A robot arm stands on a welded floor stand, and this piece joins the arm's foot to the stand's column. Measured from the robot's vertical axis, the cast foot is 343 mm square and is held by four M16 bolts at ±145 mm both ways, which reach 29 mm below it; underneath, the piece is welded to a square tube 120 mm across with 8 mm walls, and to four upright ribs, 20 mm thick, that run out along the centre lines to 155 mm. It passes on an overturning moment of 4,100 N m from any side in work, and about 26,000 N m for an instant if the arm runs into its end stop, indoors among coolant splash, and 1,500 are needed a year.

The worst moment acts across the corners, where one bolt takes up to 4,100 / 0.41 = 10 kN in work and 63 kN at the end stop; a high-strength M16 can be preloaded to about twice that. I choose S235 plate 30 mm thick, because it welds easily and takes the bolts' whole 29 mm in tapped threads. That saves nuts, and the robot is bolted down from above.

The plate is 374 mm square, so it shows a 15.5 mm border round the foot, and its corners are rounded to 8 mm. A 60 mm hole in the middle lies inside the tube and vents it during welding.

The outline and this hole are cut by plasma, which suits 30 mm plate. The four M16 holes are drilled and tapped in a jig, since they must match the cast foot. Left as rolled and welded, the top face could be out of flat by more than the 0.1 mm or so that these short bolts stretch, and they would then spend their preload on bending the plate. So I have this face milled flat within 0.1 mm after welding; up to 1 mm may come off the 30 mm, which still leaves the bolts their 29 mm of thread. Paint follows after that, with the threads plugged and the foot's 343 mm square masked, since paint under the foot would creep and slacken the bolts.

The part in CadQuery (millimetres):

```python
"""Pedestal top."""

import cadquery as cq

BASE_BOLT = 145
BASE_CORNERS = [(x * BASE_BOLT, y * BASE_BOLT) for x in (1, -1) for y in (1, -1)]
TOP_SIDE = 374
TOP_THICK = 30  # as rolled; after welding the top face is milled flat within 0.1, which may take up to 1 off

result = (
    cq.Workplane("XY")
    .box(TOP_SIDE, TOP_SIDE, TOP_THICK, centered=(True, True, False))
    .edges("|Z")
    .fillet(8)
    .faces(">Z")
    .workplane(origin=(0, 0, TOP_THICK))
    .hole(60)
    .pushPoints(BASE_CORNERS)
    .hole(16)
)
```
